A nozzle bridge climbs two columns, and this block is its undriven end. Taking the column's axis and the height of the bridge rods as datum, it rides an 8 mm column on a 15 x 24 mm ball bushing and holds two 8 mm rods at x 24 and 41, which run toward -y and end 4 mm from the column's plane. A wall stands at y +13, the nozzle's carriage needs the space beyond y -36, and the block must meet its lower stop, close to the wall, 21 mm under the rods. Stops may push with 120 N. The rods must come out for service; 20 a year.

The block joins a bushing and two rods at right angles, so bores and clamps shape it. I print it in PETG with the top face on the bed.

The bushing drops into a 15 mm bore from above, onto a shoulder. A 1.2 mm slit and a tapping screw through an ear close the bore on it, because a printed press fit would scatter.

The rods enter 30 mm deep in 8.2 mm sockets, which keeps the bridge square. An M3 set screw in a brass insert holds each rod from below. The sockets have a peaked side, so they print without support.

Round the bushing the block is 30 mm high and reaches down 21 mm to the stop. Under the rods it is cut back to 18 mm with a sloping face, which saves material and also needs no support. Its outer side stays 2.5 mm off the wall, and its inner face lies 34 mm from the column.

The model, in build123d:

```python
"""Idle end."""

from build123d import *

TAPPING_PILOT = 2.3
SLIP = 0.2
LEAD_IN = 0.5
END_PLAY = 0.5
INSERT_D = 4
INSERT_L = 4
INSERT_TOP = 5
COLUMN_Y = 167
ROD_D = 8
BRIDGE_ROD_X = (24, 41)
BRIDGE_ROD_END = 163
END_UP = 9
END_DOWN = 21
END_DEPTH = 34
BUSHING_D = 15
BUSHING_L = 24
EAR_SCREW, EAR, EAR_SINK, ROD_SCREW = (-14.5, -3.5), (5, 7.5), 2.5, 22
X, Y, Z = Vector(1, 0, 0), Vector(0, 1, 0), Vector(0, 0, 1)
ON_BASE = (Align.CENTER, Align.CENTER, Align.MIN)
HANGING = (Align.CENTER, Align.CENTER, Align.MAX)
CUT = Mode.SUBTRACT


def place(point, axis=Z, across=None):
    """A place whose own z runs along axis and whose own x runs along across."""
    return Location(Plane(origin=point, z_dir=axis, x_dir=across or (Y if abs(Vector(axis).X) > 0.9 else X)))


def insert_seat(tip, way, top=INSERT_TOP):
    """The hole for a heat-set M3 insert and its set screw, whose tip bears at tip and whose head lies toward way."""
    with BuildPart(mode=Mode.PRIVATE) as seat:
        with BuildSketch(Plane(origin=tip, z_dir=way).offset(top - INSERT_L)):
            Circle(INSERT_D / 2)
        extrude(amount=3 * INSERT_L)
        with BuildSketch(Plane(origin=tip, z_dir=way).offset(-1)):
            Circle(1.6)
        extrude(amount=top)
    return seat.part


def lead_in(diameter):
    """The chamfer at the mouth of a bore that runs along +z."""
    return Solid.make_cone(diameter / 2 + LEAD_IN, diameter / 2 - LEAD_IN, 2 * LEAD_IN)


def bridge_end():
    """The column is the z axis, z = 0 is the height of the bridge rods, and these run toward +y."""
    outer, rear = BUSHING_D / 2 + 3, BRIDGE_ROD_X[1] + 7
    with BuildPart() as end:
        with BuildSketch(Plane.XY.offset(-END_DOWN)) as plan:
            Polygon((-outer, -outer), (rear, -outer), (rear, END_DEPTH), (-12.5, END_DEPTH), (-12.5, 12), (-outer, 8), align=None)
            corners = plan.vertices()
            fillet([v for v in corners if v.X < 0 and (v.Y < 0 or v.Y > 30)], 10)
            fillet(plan.vertices().group_by(Axis.X)[-1], 3)
        extrude(amount=END_DOWN + END_UP)
        with BuildSketch(Plane.XZ):
            Polygon((9, -END_DOWN), (rear, -END_DOWN), (rear, -END_UP), (20, -END_UP), align=None)
        extrude(amount=END_DEPTH, both=True, mode=CUT)
        with BuildSketch(Plane.XZ.offset(EAR[0])):  # clamp ear
            Polygon((-8, END_UP), (-11, END_UP), (-19, 0), (-19, -8), (-11, -END_DOWN), (-8, -END_DOWN), align=None)
        extrude(amount=-sum(EAR))
        with Locations((0, 0, END_UP)):
            Cylinder(BUSHING_D / 2, BUSHING_L, align=HANGING, mode=CUT)
        add(place((0, 0, END_UP), -Z) * lead_in(BUSHING_D), mode=CUT)
        with Locations((0, 0, END_UP - BUSHING_L)):  # the bushing stops on this shoulder
            Cone(ROD_D / 2 + 1.5, BUSHING_D / 2, 2.5, align=HANGING, mode=CUT)
        Cylinder(ROD_D / 2 + 1.5, 2 * END_DOWN, mode=CUT)
        Box(20, 1.2, 2 * END_DOWN, align=(Align.MAX, Align.CENTER, Align.CENTER), mode=CUT)
        with Locations(place((EAR_SCREW[0], 0, EAR_SCREW[1]), Y)):
            Cylinder(TAPPING_PILOT / 2, EAR[1], align=ON_BASE, mode=CUT)
        with Locations(place((EAR_SCREW[0], -EAR[0], EAR_SCREW[1]), -Y)):
            CounterBoreHole(1.6, 3, EAR_SINK, EAR[0])
        with BuildSketch(Plane.XZ.offset(-END_DEPTH)):  # rod sockets, with a peak so that they print without support
            with Locations(*[(x, 0) for x in BRIDGE_ROD_X]):
                Circle((ROD_D + SLIP) / 2)
                Polygon((-2.7, -2.7), (0, -5.4), (2.7, -2.7), align=None)
        extrude(amount=END_DEPTH - COLUMN_Y + BRIDGE_ROD_END + 2 * END_PLAY, mode=CUT)
        with Locations(*[place((x, END_DEPTH, 0), -Y) for x in BRIDGE_ROD_X]):
            add(lead_in(ROD_D + SLIP), mode=CUT)
        for x in BRIDGE_ROD_X:
            add(insert_seat((x, ROD_SCREW, -ROD_D / 2), -Z), mode=CUT)
    return end.part


with BuildPart() as end:
    add(mirror(bridge_end(), about=Plane.XZ, mode=Mode.PRIVATE))

result = end.part
```
